- Fixes a fence panel to a gate post at any height and angle the installer picks.
- Post: 32 mm painted steel tube. Hinge plates and a catch are welded along it, so nothing closed can slide past them.
- Panel: an upright steel edge rod, 8 mm, parallel to the post and close beside it.
- The opened leaf passes 23.4 mm in front of the post's centre.
- Fitted and moved on site with a screwdriver. It must not scratch the paint.
- Load: up to 100 N sideways from the panel, if one clamp takes a whole push on the gate.
- Sun, frost and rain for ten years.
- Six a gate: 60,000 a year.

It has to get onto the post from the side, so it is a slit collar that springs open. PA6 is tough enough for that and kind to paint, and 60,000 a year pays for a mould. It must be a UV-stabilised grade: plain PA6 turns brittle long before ten years of sun are up, and the thin band would crack.

The collar is 46 mm across, just inside the leaf's path. Solid, it would be far too stiff to open, so its back is a 2 mm band, and nine thin ribs reach in to the post. I estimate 1.5% of strain when it is sprung over the tube, to be tested.

Two ears hold the rod in 8 mm grooves, 32 mm from the post's centre, behind a flared mouth. One M6 screw between post and rod draws the 4 mm slit together and tightens both. A hexagon pocket holds the nut, so one screwdriver does.

It is 30 mm high, parted at mid height with 1 degree of draft on the outside; side cores form the screw hole. The grip is by friction and needs a pull test.

CAD program (CadQuery, mm):

```python
"""Fence clamp. Slit collar with its ears along +x; the screw's head lies toward -y.

Its back is one thin band on ribs: with the screw out it springs open by hand, and goes over the post from the side."""

from math import asin, cos, radians, sin, tan
import cadquery as cq

POST_D = 32
ROD_D = 8
CLAMP_D, CLAMP_H, EAR_X, EAR_R, EAR_CORNER_R = 46, 30, 32, 7, 6
SCREW_X, RECESS_D = 23.5, 13
CLAMP_WALL, SLIT_W, MOUTH_W, BORE_LEAD = 2, 4, 9, 1
CLAMP_RIBS, CLAMP_RIB_W, CLAMP_RIB_ARC = 9, 1.2, 240
SCREW_HOLE, HEAD_SEAT, NUT_SEAT, NUT_POCKET_AF = 6.6, 7.5, 5.5, 10.1
DRAFT, SEAT_DRAFT = 1, 0.5
NUT_H = 5.2


def teardrop(inset=0):
    """The clamp's plan: the collar and the tip of the ears, joined by tangents."""
    angle = asin((CLAMP_D / 2 - EAR_R) / EAR_X)
    collar, ear = CLAMP_D / 2 - inset, EAR_R - inset
    ax, ay = collar * sin(angle), collar * cos(angle)
    bx, by = EAR_X + ear * sin(angle), ear * cos(angle)
    return (
        cq.Sketch()
        .arc((ax, ay), (-collar, 0), (ax, -ay))
        .segment((ax, -ay), (bx, -by))
        .arc((bx, -by), (EAR_X + ear, 0), (bx, by))
        .segment((bx, by), (ax, ay))
        .assemble()
    )


def screw_room(reach):
    """The clamp's screw hole, its nut pocket, and a round recess out to `reach` at each end."""
    length = HEAD_SEAT + NUT_SEAT
    hole = cq.Solid.makeCone(
        SCREW_HOLE / 2,
        SCREW_HOLE / 2 - length * tan(radians(SEAT_DRAFT)),
        length,
        cq.Vector(SCREW_X, -HEAD_SEAT, 0),
        cq.Vector(0, 1, 0),
    )
    nut_end_af = NUT_POCKET_AF + 2 * NUT_H * tan(radians(DRAFT))
    nut = (
        cq.Workplane(cq.Plane(origin=(SCREW_X, NUT_SEAT, 0), xDir=(0, 0, 1), normal=(0, 1, 0)))
        .polygon(6, NUT_POCKET_AF / cos(radians(30)))
        .workplane(offset=NUT_H)
        .polygon(6, nut_end_af / cos(radians(30)))
        .loft()
    )
    room = cq.Workplane(obj=hole).union(nut)
    for side, seat in ((-1, HEAD_SEAT), (1, NUT_SEAT + NUT_H)):
        recess = cq.Solid.makeCone(
            RECESS_D / 2,
            RECESS_D / 2 + (reach - seat) * tan(radians(DRAFT)),
            reach - seat,
            cq.Vector(SCREW_X, side * seat, 0),
            cq.Vector(0, side, 0),
        )
        room = room.union(cq.Workplane(obj=recess))
    return room


def drafted(plan, start, end):
    """A plan extruded from one height to another, narrowing by the mould's draft."""
    return cq.Workplane("XY", origin=(0, 0, start)).placeSketch(plan).extrude(end - start, taper=DRAFT)


bore, tip, top = POST_D / 2, EAR_X + EAR_R, CLAMP_H / 2
opening = top * tan(radians(SEAT_DRAFT))

rib_places = [
    cq.Location((0, 0, 0), (0, 0, 1), 180 - CLAMP_RIB_ARC / 2 + i * CLAMP_RIB_ARC / (CLAMP_RIBS - 1))
    * cq.Location((bore, 0, 0))
    for i in range(CLAMP_RIBS)
]
hollow = (
    teardrop(CLAMP_WALL)
    .push(rib_places)
    .rect(CLAMP_D - POST_D, CLAMP_RIB_W, mode="s")
    .reset()
    .push([(EAR_X, 0)])  # the jaws
    .rect(2 * EAR_X - bore, SLIT_W + 2 * CLAMP_WALL, mode="s")
    .circle(ROD_D / 2 + CLAMP_WALL, mode="s")
    .reset()
    .circle(bore - CLAMP_WALL, mode="s")  # the bore opens the cells' inner ends
    .reset()
    .vertices()
    .fillet(CLAMP_WALL / 4)
    .reset()
)

slit = cq.Sketch().push([(tip / 2, 0)]).rect(tip, SLIT_W).reset()
mouth = cq.Sketch().polygon(  # flared
    [
        (tip - MOUTH_W / 2, 0),
        (tip + MOUTH_W / 2, -MOUTH_W),
        (tip + MOUTH_W / 2, MOUTH_W),
        (tip - MOUTH_W / 2, 0),
    ]
)

# cored from each end, down to the parting and the screw's boss
boss = (
    cq.Workplane("XZ", origin=(SCREW_X, 0, 0))
    .circle(RECESS_D / 2 + CLAMP_WALL)
    .extrude(CLAMP_D / 2, both=True)
)
pocket = drafted(hollow, top, 0).cut(boss)

# rounds the ears' corners
rounded = cq.Workplane("XY").box(2 * tip, 2 * CLAMP_D, CLAMP_H).edges("|Y").fillet(EAR_CORNER_R)

# the ribs' crests grip the post, with a lead-in
post = (
    cq.Workplane("XZ")
    .polyline([(0, 0), (bore, 0), (bore + opening, top - 2 * BORE_LEAD), (bore + BORE_LEAD, top), (0, top)])
    .close()
    .revolve(360, (0, 0, 0), (0, 1, 0))
)

# grooves for the panel's rod
rod = cq.Workplane(obj=cq.Solid.makeCone(ROD_D / 2, ROD_D / 2 + opening, top, cq.Vector(EAR_X, 0, 0)))

clamp = (
    drafted(teardrop(), 0, top)
    .intersect(rounded)
    .cut(pocket)
    .cut(drafted(slit, top, 0).union(drafted(mouth, top, 0)))
    .cut(post)
    .cut(rod)
    .mirror("XY", union=True)
    .cut(screw_room(CLAMP_D / 2))
)

result = clamp
```
